Near the top of an autosampler, a rail braces the front panel against the bulkhead and holds the cables and the thin tube that run between them.

All in mm: x rearward from the instrument's front face, y left from its middle, z up from the bench.
- Front panel: rear face x 23. Bulkhead: front face x 398. Each has M3 screws at y −51, z 422 and 438, driven from its far side.
- Cover: underside z 448.5.
- Fixed bundles are tied at x 70, 190 and 340, up to two at each place, one above the other.
- At x 220, z 424, the moving needle head's wires and tube leave in a loop, forwards and down at 40° to the horizontal. They must not rub on the rail.
- The head itself reaches z 356. Its needle travels from y 30 to y −112, so the loop swings to both sides of the rail.
- Loads: the bundles' weight, the loop's light drag, and about 10 N of gantry thrust along x.
- Dry indoor air. Annual need: 200.

A strip standing on edge does both jobs: it keeps the two walls apart and offers a flat side to tie to. It is 2 mm galvanised sheet, laser-cut, 375 mm long and 30 mm high. On edge it is (30/2)² = 225 times as stiff under the hanging cables as the same strip laid flat. The 10 N of thrust acts along it and is trivial for 60 mm² of steel.

Both ends fold 18 mm to the same side and lie flat on the walls. Each has two 4.2 mm holes with clinch nuts, since the screws come from the far side of each wall. The 30 mm height takes the two screws, 16 mm apart, and stays 3.5 mm below the cover.

Each fixed place has three 4 mm holes, 9 mm apart, which makes room for two ties one above the other. The pair for the moving loop is turned 40° from the vertical. A tie through it points the bundle along its own way down. That alone doesn't keep it off the rail: the wires lie against the left face and the tube against the right, and each has to cross under the lower edge, 9 mm below the tie, when the head is on the other side. Both would rub there on bare cut steel, so that edge carries PVC edging for 2 mm sheet, up to 6 mm high. At 40° they reach the edge 9/tan 40° = 11 mm in front of the tie, at x 209. The edging is glued on from x 195 to 218, where it covers the crossing and no tie hole.

The model, in build123d:

```python
"""Top rail."""

from build123d import *

UP = (0, 0, 1)
FRONT = (-1, 0, 0)
REAR = (1, 0, 0)
LEFT = (0, 1, 0)
T, THICK = 1.5, 2  # the two sheets; all but the cover bend at an inside radius of one thickness
BEZEL = 23
CLINCH_HOLE = 4.2
BULKHEAD_X = 398
RAIL_Y = -40
RAIL_LOW = 415
RAIL_TIES = (70, 190, 340)
TIE_HOLE = 4


def at(x, y, z, way):
    return Location(Plane((x, y, z), z_dir=way))


BACK_X = BULKHEAD_X + THICK
RAIL_SCREWS = [at(x, RAIL_Y - 11, z, way) for x, way in ((BEZEL - T, FRONT), (BACK_X, REAR)) for z in (RAIL_LOW + 7, RAIL_LOW + 23)]
LOOP_TIE = Pos(220, RAIL_Y - THICK / 2, RAIL_LOW + 9) * Rot(0, -40, 0)  # slanted, so that the head's wires and tube leave along their way down; they cross the lower edge on edging glued on from x 195 to 218


def fold(plane, corners, start, end, t=T, r=None):
    """A folded strip whose outside runs anticlockwise through the corners."""
    outside = [Vector(corner) for corner in corners]
    normals = [Vector(UP).cross(b - a).normalized() for a, b in zip(outside, outside[1:])]
    inside = [corner + t * (a + b) for corner, a, b in zip(outside, [Vector(), *normals], [*normals, Vector()])]
    with BuildPart() as strip:
        with BuildSketch(plane.offset(start)) as side:
            Polygon(*outside, *inside[::-1], align=None)
            for bends, radius in ((outside[1:-1], (r or t) + t), (inside[1:-1], r or t)):
                fillet([side.vertices().sort_by_distance(bend)[0] for bend in bends], radius)
        extrude(amount=end - start, dir=plane.z_dir)
    return strip.part


def drills(places, d, depth=6):
    return [place * Pos(0, 0, -depth) * Solid.make_cylinder(d / 2, depth) for place in places]


with BuildPart() as rail:
    add(fold(Plane.XY, [(BULKHEAD_X, RAIL_Y - 18), (BULKHEAD_X, RAIL_Y), (BEZEL, RAIL_Y), (BEZEL, RAIL_Y - 18)], RAIL_LOW, RAIL_LOW + 30, THICK))
    add(drills(RAIL_SCREWS, CLINCH_HOLE), mode=Mode.SUBTRACT)
    add(drills([at(x, RAIL_Y, RAIL_LOW + z, LEFT) for x in RAIL_TIES for z in (6, 15, 24)], TIE_HOLE), mode=Mode.SUBTRACT)
    add(drills([LOOP_TIE * at(0, THICK / 2, z, LEFT) for z in (-4.5, 4.5)], TIE_HOLE), mode=Mode.SUBTRACT)

result = rail.part
```
